A robot's arm is driven through a slip clutch, and this is the driving member. Measure everything from its servo end.

The servo's output has a 25-tooth spline, 5.9 mm across, and enters by 3.4. The arm's shaft has a web from 12.7 to 22.8 with a bore of 11.02; before the web its bore is 19. A lining, 11.2 x 18 x 1, lies on each face of the web. Outside the second come a thrust washer 1.9 thick, which must turn with your part, and two disc springs of 11.2 bore. Held at 1.8 together they give 405 N, and the clutch slips at 2.1 N·m. A heavy M6 washer and its screw close the stack. Near the servo the part passes an opening 17 wide.

The servo stalls at 3.2 N·m. The slip torque must come right without adjustment. 2,000 a year.

The force must come from a length, not from a fitter's hand. So the screw pulls its washer hard on to the hub's end, and the distance from flange to end fixes the springs: 1 + 10.1 + 1 + 1.9 + 1.8 = 15.8.

I turn it from 303 stainless, which cuts well and needs no coating on the friction face. A 15 mm journal passes the opening with 1 to spare. Next comes a flange, 18 across and 2.6 thick, that backs the first lining. The stem is just under 11 and runs in the web's bore. From 23 on it has two flats, 9 apart, which turn the thrust washer.

The servo's end is drilled, given a lead-in and broached with the spline, 3.4 deep, with the drilled hole running on behind it for the chips. The other end is tapped M6, 11 deep.

The part in CadQuery (millimetres):

```python
"""Clutch hub. It slides on the servo's spline; the clutch screw holds it."""

import math
import cadquery as cq

STEEL = 1.9  # thickness of the thrust washer
WALL = 3  # the web ends so far past ARM_FLANGE_X
SPLINE_D, SPLINE_TOP, SPLINE_GRIP = 5.9, 15.4, 3.4  # 25-tooth servo spline
PIVOT_BEARING = (15, 24, 5)
CLUTCH_FLANGE, CLUTCH_SHOULDER, CLUTCH_STEM, CLUTCH_FLATS, LINING = (18, 2.6), 9.1, 11, 9, (11.2, 18, 1)
DISC_FITTED = 0.9
SHOULDER_SERVO_X = 134.7
ARM_FLANGE_X = 166.5


def sin(degrees):
    return math.sin(math.radians(degrees))


def cos(degrees):
    return math.cos(math.radians(degrees))


def turned(points):
    return cq.Workplane("XZ").polyline(points).close().revolve(360, (0, 0, 0), (0, 1, 0))


def spline_section(grow=0):
    return [((SPLINE_D / 2 + grow - 0.25 * (k % 2)) * cos(7.2 * k), (SPLINE_D / 2 + grow - 0.25 * (k % 2)) * sin(7.2 * k)) for k in range(50)]


SOCKET_D, SOCKET_DEEP, SOCKET_MOUTH, SPLINE_SEAT = 5.4, 4.6, 6.6, SPLINE_TOP - SPLINE_GRIP
JOURNAL = PIVOT_BEARING[0] / 2 - 0.01
HUB_THREAD = (6, 5, 11)  # size, drill, depth
SHAFT_MOUTH = SHOULDER_SERVO_X + SPLINE_SEAT - ARM_FLANGE_X
CLUTCH_FACE, CLUTCH_BACK = CLUTCH_SHOULDER + CLUTCH_FLANGE[1], WALL - SHAFT_MOUTH
CLUTCH_SEAT = CLUTCH_BACK + LINING[2] + STEEL
CLUTCH_END, CLUTCH_FLATS_Z = CLUTCH_SEAT + 2 * DISC_FITTED, CLUTCH_BACK + 0.2


def splined_hub(inner, outer):
    """A hub with the servo's spline in one end and a thread in the other."""
    (size, core, deep), end = HUB_THREAD, outer[-1][1]
    return (
        turned([(core / 2, 0), *inner, *outer, (core / 2, end)])
        .cut(cq.Workplane("XY").circle(SOCKET_D / 2).extrude(SOCKET_DEEP))
        .cut(cq.Workplane("XY", origin=(0, 0, end)).circle(size / 2).extrude(-deep))
        .cut(cq.Solid.makeCone(SOCKET_MOUTH / 2, SOCKET_MOUTH / 2 - 1, 1))  # lead-in
        .cut(cq.Workplane("XY").polyline(spline_section(0.03)).close().extrude(SPLINE_GRIP))  # broached
    )


def clutch_profile():
    """Its two runs, from the servo's end to the flange and from there along the stem."""
    flange, r = CLUTCH_FLANGE[0] / 2, CLUTCH_STEM / 2 - 0.02
    return ([(JOURNAL - 0.4, 0), (JOURNAL, 0.4), (JOURNAL, CLUTCH_SHOULDER), (flange, CLUTCH_SHOULDER)],
            [(flange, CLUTCH_FACE), (r, CLUTCH_FACE), (r, CLUTCH_END - 0.3), (r - 0.3, CLUTCH_END)])


flats = (
    cq.Workplane("XY", origin=(0, 0, CLUTCH_FLATS_Z))
    .pushPoints([(s * (CLUTCH_FLATS / 2 + 2), 0) for s in (1, -1)])
    .rect(4, CLUTCH_STEM)
    .extrude(CLUTCH_END)
)

result = splined_hub(*clutch_profile()).cut(flats)
```
